At the shoulder and at the elbow of a robot arm, a thin tube leads the cables along the joint's axis and turns an encoder at its far end. This part ties the near end of the tube to the arm. Datum: the joint's axis; x along the arm; mm.

- Tube: 16 outside, to be fixed for good and square to the part.
- Two posts with M3 threads at (44, −30) and (44, 30), their ends level.
- A clutch hub, up to 45 across, ends as little as 0.5 below the posts' ends.
- Cables up to 6 thick come out of the tube, turn toward +x and dive between the posts.
- Load: the encoder's drag and a light pull from the cables.
- Dry, under a cover.
- Needed: 200 a year, one pattern for both joints.

With half a millimetre over the clutch hub, nothing may hang below the posts, so the part is a flat plate laid on them. 5052-H32 sheet, 4 mm thick, is cut by laser. That thickness gives the glued tube a seat long enough to stay square under its light load.

The bore is reamed to 16.05 mm after cutting, because a laser edge is too rough and tapered for a glued fit. While the glue is wet, 0.05 mm of play over 4 mm would let the tube lean by 0.7°, more than 1 mm in 100. So it is glued with the plate screwed to its posts and the tube's far end held in the encoder.

The plate is a V. A small eye surrounds the tube, and two legs run out to the posts at (44, ±30). Between the legs it is open from x = 16 on, and there the cables dive back into the arm. A full triangle would block their way. Two 3.4 mm holes take the M3 screws. The outline is symmetric, so the same piece turns round for the other joint.

The model, in build123d:

```python
"""Tube strap."""

import math
from build123d import *

TUBE_D = 16
STRAP_T = 4
STRAP_SCREWS = [(44, -30), (44, 30)]
CLEAR = {2.5: 2.9, 3: 3.4, 4: 4.5, 5: 5.5, 6: 6.6}
CUT = Mode.SUBTRACT
ORIGIN = [(0, 0)]


def rounded(*corners):
    """A face through corners (x, y) or (x, y, radius)."""
    ends = []
    for before, here, after in zip(corners[-1:] + corners[:-1], corners, corners[1:] + corners[:1]):
        p, radius = Vector(here[:2]), here[2] if len(here) > 2 else 0
        u, v = (Vector(before[:2]) - p).normalized(), (Vector(after[:2]) - p).normalized()
        half = math.radians(u.get_angle(v)) / 2
        reach = radius / math.tan(half)
        ends.append((p + u * reach, p + (u + v).normalized() * (radius / math.sin(half) - radius) if radius else None, p + v * reach))
    edges = []
    for (start, middle, end), (onward, _, _) in zip(ends, ends[1:] + ends[:1]):
        if middle is not None:
            edges.append(Edge.make_three_point_arc(start, middle, end))
        if (onward - end).length > 1e-6:
            edges.append(Edge.make_line(end, onward))
    face = Face(Wire(edges))
    return face if face.normal_at().Z > 0 else -face


def mirrored(*half):
    """A face that is symmetric about its x axis, from the corners of its upper half."""
    return rounded(*half, *[(c[0], -c[1], *c[2:]) for c in half[::-1] if c[1]])


def lay(axis, spot=(0, 0), at=0, side=1):
    """A place with its z along side * axis. On X a spot is (y, z), on Y (x, z), on Z (x, y); axis may also be a plane."""
    plane = {"X": Plane.YZ.offset(at), "Y": Plane.XZ.offset(-at), "Z": Plane.XY.offset(at)}[axis] if isinstance(axis, str) else axis.offset(at)
    turned_over = (side < 0) != (isinstance(axis, str) and axis == "Y")
    return plane.location * Pos(*spot) * Rot(180 * turned_over, 0, 0)


def prism(axis, a, b, face, mode=Mode.ADD):
    """Extrudes a face along an axis from a to b."""
    place = lay(axis, at=a, side=-1 if isinstance(axis, str) and axis == "Y" else 1)
    extrude(place * face, amount=abs(b - a), dir=Plane(lay(axis, side=1 if b > a else -1)).z_dir, mode=mode)


def half_section(profile):
    """The face of a profile of (diameter, z) or (diameter, z, chamfer)."""
    points = [Vector(p[0] / 2, p[1]) for p in profile]
    corners = []
    for k, p in enumerate(points):
        size = profile[k][2] if len(profile[k]) > 2 else 0
        corners += [p + (q - p).normalized() * size for q in (points[k - 1], points[(k + 1) % len(points)])] if size else [p]
    return Face(Wire.make_polygon([(p.X, 0, p.Y) for p in corners]))


def bored(axis, spots, a, b, profile):
    """Cuts a round hollow of (diameter, depth) at each spot, from the face at a toward b."""
    tool = Solid.revolve(half_section([(0, profile[0][1]), *profile, (0, profile[-1][1])]), 360, Axis.Z)
    with Locations(*[lay(axis, spot, a, 1 if b > a else -1) for spot in spots]):
        add(tool, mode=CUT)


def holes(axis, spots, d, a, b):
    bored(axis, spots, a, b, [(d, 0), (d, abs(b - a))])


x, z = STRAP_SCREWS[1]
with BuildPart() as strap:
    prism("Y", 0, -STRAP_T, mirrored((16, 0), (20, 9, 3), (x + 7, z - 3, 3), (x + 1, z + 7, 3), (0, 13, 12), (-13, 6, 6)))
    holes("Y", ORIGIN, TUBE_D + 0.05, 0, -STRAP_T)
    holes("Y", STRAP_SCREWS, CLEAR[3], 0, -STRAP_T)

result = strap.part
```
